Two 6002 ball bearings carry the shaft of a drone motor. One screw at the shaft's end clamps both inner rings against a shoulder, and this piece keeps them apart.
- Shaft: 15 mm.
- Gap between the inner rings: 12 mm.
- The inner rings are 20.4 mm outside, with corners rounded 0.3 mm at the bore. Nothing may touch the outer rings or the balls.
- Clamping force: 8 kN.
- It turns with the shaft at up to 4,200 rpm, in damp air.
- Needed: 320 a year.

The piece is a plain tube in compression. What matters is that its ends are parallel, because a wedge would tilt the inner rings and bend the shaft. So it is turned, drilled and parted off, then faced parallel in a collet.

The bore is 15.2 mm, loose on the shaft, since the faces do the work. At 19 mm outside it stays 0.7 mm inside the rim of the inner rings all round. The section is then 102 mm², and 8 kN presses it with 78 MPa. Stainless 303 carries that easily, doesn't rust in a motor open to damp air, and turns cleanly.

CAD program (build123d, mm):

```python
"""Bearing spacer."""

from build123d import *

BEARING_ZS = (36, 57)
BEARING_BORE = 15
BEARING_W = 9


def outline(points, radius=0, plane=Plane.XY):
    with BuildSketch(plane) as sketch:
        with BuildLine():
            FilletPolyline(*points, radius=radius, close=True) if radius else Polyline(*points, close=True)
        make_face()
    return sketch.sketch


def turn(outside, inside, axis=Axis.Z):
    """Revolves a section, given as its outside and its inside in (radius, place along the axis)."""
    plane = Plane.XZ if axis == Axis.Z else Plane((0, 0, 0), x_dir=(0, 1, 0), z_dir=(0, 0, -1))
    revolve(outline(outside + inside[::-1], plane=plane), axis)


JOURNAL_R = BEARING_BORE / 2
BEARING_SPACER = [[(r, BEARING_ZS[0] + BEARING_W), (r, BEARING_ZS[1])] for r in (9.5, JOURNAL_R + 0.1)]

with BuildPart() as spacer:
    turn(*BEARING_SPACER)

result = spacer.part
```
